A drone's two pumps can draw 5 litres a minute each, so as it sprays, up to 10 litres of air a minute must enter its tank, or the tank's walls are sucked in; more than 20 mbar of suction is too much. The air comes through this part, which sits in an 8 mm hole at the centre of the filler cap. There the cap is 2.6 mm thick and its outside is 116 mm across. A rim 1 mm high runs round its top, outside a 100 mm circle. It must hold without tools, come out by gloved fingers for cleaning, and keep splashes of pesticide from running out freely. One goes on each aircraft, 300 a year.

A soft plug can snap into a plain hole and come out again, so I mould it in thermoplastic elastomer in one shot.

The stem fills the 8 mm hole. Behind the 2.6 mm wall it widens by 0.5 mm all round, then tapers over 3 mm to find the hole and slip through. Outside, a disc 22 mm across and 2 mm thick stops it, and a tab on the disc's edge gives gloved fingers a hold.

Air passes a 3 mm hole. At 10 l/min it moves at about 24 m/s, which costs roughly 9 mbar, less than half the limit. A 2 mm hole would cost about 47 mbar, more than twice the limit, and about 19 mbar even at the 6.4 l/min that the eight spray tips pass at 3 bar. A wider hole lets out more splash, so I go no further.

Above that hole stands a cup about 8 mm wide and 8 mm deep, which catches drops so that they can drain back as air is drawn in. A flat tether 5 mm wide carries a dust ring with an 11 mm hole. All of it stays within the cap's outline. The ring reaches 54.5 mm from the centre, so it rests on the cap's raised rim, and the soft tether bends up by that 1 mm.

CAD program (build123d, mm):

```python
"""Vent plug. A breather that snaps into the cap, with a pull tab, and a dust ring on a tether."""

from build123d import *

CUT = Mode.SUBTRACT
CAP_WALL = 2.6
VENT_HOLE = 8
AIR_HOLE = 3  # 10 l/min of air costs about 9 mbar here


def spun(*profile):
    """A body of revolution about z from (radius, z) corners."""
    with BuildPart() as body:
        with BuildSketch(Plane.XZ):
            Polygon(*profile, align=None)
        revolve(axis=Axis.Z)
    return body.part


with BuildPart() as plug:
    with BuildSketch():
        Circle(11)
        with Locations((-11, 0)):
            SlotOverall(12, 7)
        with Locations((21, 0)):
            Rectangle(30, 5)
        with Locations((44, 0)):
            Circle(10.5)
            Circle(5.5, mode=CUT)
    extrude(amount=2, taper=3)
    add(spun((0, 11), (5.5, 11), (6.5, 10), (7, 1), (VENT_HOLE / 2, 1), (VENT_HOLE / 2, -CAP_WALL), (VENT_HOLE / 2 + 0.5, -CAP_WALL), (VENT_HOLE / 2 - 0.6, -CAP_WALL - 3), (0, -CAP_WALL - 3)))
    add(spun((0, 11), (4.2, 11), (3.8, 3), (AIR_HOLE / 2, 2.5), (AIR_HOLE / 2, -1), (1.8, -CAP_WALL - 3), (0, -CAP_WALL - 3)), mode=CUT)

result = plug.part
```
